- Upper of the two plates that hold a drone propeller's two folding blades.
- Datum: the rotor's axis at this plate's underside.
- Blade pivots: 40 mm to each side of the axis, on 8 mm shoulder screws put in from above. Their heads are 13 mm across and 5.5 mm high. Under the plate each blade root has a 32 mm thrust washer and a 12 mm steel sleeve.
- Four 8 mm posts rise from the lower plate to this underside, on a 31 mm circle at 45° to the blade line. M4 screws pass down through them into the motor.
- At 3,300 rpm each blade pulls outward with 3.5 kN, shared equally by the two plates.
- Rain, spray mist and sun; 1,600 a year.

Each pivot puts half of 3.5 kN, or 1.75 kN, into this plate, and the opposite blade balances it through the middle. I mill it from 6061-T6 with a 5 mm web.

The pivot hole governs. Its 0.5 mm lead-in leaves 4.5 mm of bearing length, so the screw presses with 1,750 / (8 × 4.5) = 49 MPa. Across the centre, 42 mm of width less a 16 mm hole leaves 130 mm², at 13 MPa. Both are low for this alloy.

The outline follows the load: 18 mm radii round the pivots, swelling to 42 mm across the four M4 holes. A ring 28 mm across and 5 mm high stands round each pivot screw, with a 14 mm well for its head. The underside stays flat, since the posts and thrust washers bear on it.

The part in CadQuery (millimetres):

```python
"""Upper hub."""

import cadquery as cq

CLEAR = {2: 2.4, 3: 3.4, 4: 4.5, 5: 5.5, 6: 6.6}  # clearance holes, ISO 273
SIDES = (-1, 1)
LEAD_IN = 0.5
BOSS_R = 21
SHAFT_HEAD = (16, 4)
HUB_PCD = 31
HUB_TOP_T = 5
HUB_PAD = (28, 5, 14)
BLADE_PIVOT = 40
ROOT_R = 18
BLADE_PIN = 8

BLADE_PIVOTS = [(s * BLADE_PIVOT, 0) for s in SIDES]

plate = (
    cq.Workplane("XY")
    .moveTo(BLADE_PIVOT, -ROOT_R)
    .threePointArc((BLADE_PIVOT + ROOT_R, 0), (BLADE_PIVOT, ROOT_R))
    .lineTo(25, ROOT_R)
    .lineTo(14, BOSS_R)
    .lineTo(-14, BOSS_R)
    .lineTo(-25, ROOT_R)
    .lineTo(-BLADE_PIVOT, ROOT_R)
    .threePointArc((-BLADE_PIVOT - ROOT_R, 0), (-BLADE_PIVOT, -ROOT_R))
    .lineTo(-25, -ROOT_R)
    .lineTo(-14, -BOSS_R)
    .lineTo(14, -BOSS_R)
    .lineTo(25, -ROOT_R)
    .close()
    .extrude(HUB_TOP_T)
    .edges("|Z")
    .filter(lambda e: abs(e.Center().x) < 30)
    .fillet(10)
)

# Bosses stand on it; each blade's pivot lies in a well.
bosses = (
    cq.Workplane("XY", origin=(0, 0, HUB_TOP_T))
    .pushPoints(BLADE_PIVOTS)
    .circle(HUB_PAD[0] / 2)
    .extrude(HUB_PAD[1])
    .faces(">Z")
    .workplane(origin=(0, 0, 0))
    .pushPoints(BLADE_PIVOTS)
    .circle(HUB_PAD[2] / 2)
    .cutBlind(-HUB_PAD[1])
)

result = (
    plate.faces(">Z")
    .workplane(origin=(0, 0, 0))
    .polarArray(HUB_PCD / 2, 45, 360, 4)
    .hole(CLEAR[4])
    .faces(">Z")
    .workplane(origin=(0, 0, 0))
    .pushPoints(BLADE_PIVOTS)
    .cskHole(BLADE_PIN, BLADE_PIN + 2 * LEAD_IN, 90)
    .faces("<Z")
    .workplane(origin=(0, 0, 0))
    .cskHole(SHAFT_HEAD[0], SHAFT_HEAD[0] + 2 * LEAD_IN, 90)
    .union(bosses)
)
```
